- Shuts the vacuum channels of a carton gripper. Datum: the gripper's centre; x across, y along.
- Beneath: a 156 × 196 mm plate with flat gaskets, squeezed from 2 to 1.6 mm, in beds 18 mm wide. They follow x ±60 (y −80 to 80), x ±20 (|y| 36 to 80) and y ±60 (|x| 20 to 60).
- That plate has M5 threads at (±40, ±84).
- Above: four Ø12 posts at (±40, ±36), each with an Ø8.75 pilot 3 mm long; M6 screws run through them into the plate beneath.
- Two G1/8 hose fittings, threads 5.5 mm long, at (44, 60) and (−20, 36).
- A Ø7.5 driver must pass at radius 19 on both centre lines.
- 0.85 bar of vacuum. Every gram counts against the payload.
- 1,000 a year.

The lid must be flat, hold two pipe threads and weigh little. It is laser cut from 6 mm 6061-T6, tapped in a jig and anodised. At 6 mm the fittings' 5.5 mm threads engage fully and don't stick out into the channels.

The outline matches the plate beneath. The middle is cut out as a cross, 16 × 170 and 96 × 48 mm. It lets the driver reach all four screws and saves about 105 g. Its edges stay 3 mm outside the gasket beds, so the seal is backed everywhere.

Ø9 holes take the posts' pilots, which set the posts square over their threads while the long M6 screws go in. The M5 screws pass through Ø5.5 holes near the ends. Together with the posts they press on the gaskets at eight points, 48 to 72 mm apart along each side, without piercing a bed.

The part in OpenSCAD (millimetres):

```openscad
// Manifold lid.

$fn = 96;

M5_CLEAR = 5.5;
G_EIGHTH = 9.73;  // G1/8
GRIP_WIDTH = 156;
GRIP_LENGTH = 196;
LID = 6;
POST_PILOT = 9;
POST_X = 40;
POST_Y = 36;
CUP_PITCH = 40;
WINDOW = 16;

VACUUM_PORTS = [[CUP_PITCH + 4, 1.5 * CUP_PITCH], [-CUP_PITCH / 2, CUP_PITCH - 4]];  // one for each half of the cups
LID_SCREWS = [for (x = [-1, 1], y = [-2.1, 2.1]) [x * CUP_PITCH, y * CUP_PITCH]];
WINDOWS = [[WINDOW, 170], [2 * CUP_PITCH + WINDOW, 48]];  // a cross through the lid and the plate beneath, by which the driver reaches its four screws

function corners(x, y) = [[x, y], [-x, y], [-x, -y], [x, -y]];

module rounded_rectangle(size, r) {
    offset(r = r)
        square([size[0] - 2 * r, size[1] - 2 * r], center = true);
}

module holes(d, points) {
    for (p = points)
        translate(p)
            circle(d = d);
}

module lid_outline() {
    difference() {
        rounded_rectangle([GRIP_WIDTH, GRIP_LENGTH], 6);
        holes(M5_CLEAR, LID_SCREWS);
        holes(POST_PILOT, corners(POST_X, POST_Y));
        for (size = WINDOWS)
            rounded_rectangle(size, 6);
        // vacuum ports
        holes(G_EIGHTH, VACUUM_PORTS);
    }
}

linear_extrude(height = LID)
    lid_outline();
```
